We need the platform that carries a 20 kg inspection crawler between the two side frames of a sewer carriage. Datum: the point under the crawler's middle axle, x to the rear, y across.

- The crawler's flat belly rests on top, between two guide rails 274 × 22 × 6 mm centred on y = ±76. M3 screws hold them from below at x = ±40 and ±120.
- An M5 screw holds the crawler at x = -175, with some adjustment along x.
- A bracket under each side takes five M6 screws at (0, 110), (±45, 110) and (±16, 122), and 4 mm dowels at (±30, 110); the other side mirrors this.
- The side frames' inner edges stand at y = ±132 as far as x = ±93.

Standing on two diagonal wheels, the carriage twists this part by 62 N m about y, and each of the two wheels pushes up with 235 N at y = ±297. It lives in sewage and gets pressure-washed. 120 a year.

Standing on two diagonal wheels is the load that counts. I use 12 mm 6061-T6 plate, laser-cut, then milled from the underside and black anodised.

A 202 × 130 mm window saves about 0.85 kg and leaves a cross bar 37 mm wide at the rear. The belly rests on the bars at both ends. The twist loads the bars, 239 mm apart, with 62 / 0.239 = 260 N each. Over half the window's width that is 17 N m. The wheels' upward push adds 235 × 232 / 2 = 27 N m per bar. On a 37 × 12 mm section the two make 50 MPa.

Twelve millimetres also takes blind M6 threads 9.5 mm deep, so no bracket screw breaks through the top. The rail screws' heads sink 3.5 mm into the underside.

The edges stop at y = ±131.7 beside the frames and widen to ±140 beyond them. Beside the frames that leaves 0.3 mm, and a laser cut in 12 mm plate can stray by more, so there the laser leaves 1 mm of stock and the edges are milled to size with the holes. A tongue 114 mm wide runs out to x = -188 and carries a 16 × 5.5 mm slot for the M5 screw.

The model, in CadQuery:

```python
"""Cradle plate."""

import cadquery as cq

LEG_PLANE = 166  # from the middle of the carriage
PITCH = {3: 0.5, 4: 0.7, 6: 1, 8: 1.25}
CLEARANCE = {3: 3.4, 4: 4.5, 6: 6.6, 8: 9}
DOWEL_D = 4
DOWEL_HOLE = 7
DOWEL_FREE = DOWEL_D + 0.1
FLANGE = 68
BOLT = 6
PLATE_T = 12
PLATE_L, PLATE_W, PLATE_CORNER = 276, 280, 10
TONGUE_END, TONGUE_W, TONGUE_BLEND = -188, 114, 14
WINDOW = (202, 130)
HOST_SLOT, HOST_SLOT_X = (16, 5.5), -175  # for the crawler's M5 screw
NOTCH_X, NOTCH_Y, NOTCH_CORNER = (112, 94), LEG_PLANE - FLANGE / 2 - 0.3, 4.5  # clears the legs
RAIL_W = 22
RAIL_Y = (WINDOW[1] + RAIL_W) / 2
RAIL_SCREW = 3
RAIL_SCREW_X = (-120, -40, 40, 120)
RAIL_SINK_D, RAIL_SINK = 6.5, 3.5
CRADLE_SCREWS, CRADLE_DOWELS = [(-45, 110), (0, 110), (45, 110), (-16, 122), (16, 122)], [(-30, 110), (30, 110)]
CRADLE_THREAD = 9.5
CRADLE_HOLE = 11


def outline(points, thickness):
    """A plate with a closed outline. A third number at a corner is its radius."""
    body = cq.Workplane("XY").polyline([p[:2] for p in points]).close().extrude(thickness)
    for x, y, radius in (p for p in points if len(p) == 3):
        corner = cq.selectors.NearestToPointSelector((x, y, thickness / 2))
        body = body.edges("|Z").edges(corner).fillet(radius)
    return body


def plate_outline():
    """Corners of the cradle, counter-clockwise from the tongue."""
    wing = [(PLATE_L / 2, PLATE_W / 2, PLATE_CORNER), (NOTCH_X[0], PLATE_W / 2), (NOTCH_X[1], NOTCH_Y, NOTCH_CORNER)]
    half = [*wing, *[(-p[0], *p[1:]) for p in wing[::-1]], (-PLATE_L / 2, TONGUE_W / 2, TONGUE_BLEND), (TONGUE_END, TONGUE_W / 2, PLATE_CORNER)]
    return [(p[0], -p[1], *p[2:]) for p in half[::-1]] + half


WING_SCREWS, WING_DOWELS = ([(side * x, side * y) for side in (-1, 1) for x, y in spots] for spots in (CRADLE_SCREWS, CRADLE_DOWELS))
RAIL_HOLES = [(x, side * RAIL_Y) for side in (-1, 1) for x in RAIL_SCREW_X]

window = (
    cq.Workplane("XY")
    .rect(*WINDOW)
    .extrude(PLATE_T)
    .edges("|Z")
    .fillet(PLATE_CORNER)
)

plate = (
    outline(plate_outline(), PLATE_T)
    .cut(window)
    .pushPoints([(HOST_SLOT_X, 0)])
    .slot2D(*HOST_SLOT)
    .cutBlind(PLATE_T)
    .pushPoints(WING_SCREWS)
    .circle(BOLT / 2)
    .cutBlind(CRADLE_THREAD)
    .pushPoints(WING_SCREWS)
    .circle((BOLT - PITCH[BOLT]) / 2)
    .cutBlind(CRADLE_HOLE)
    .pushPoints(WING_DOWELS)
    .circle(DOWEL_FREE / 2)
    .cutBlind(DOWEL_HOLE)
    .faces("<Z")
    .workplane(origin=(0, 0, 0))
    .pushPoints(RAIL_HOLES)
    .cboreHole(CLEARANCE[RAIL_SCREW], RAIL_SINK_D, RAIL_SINK)
)

result = plate
```
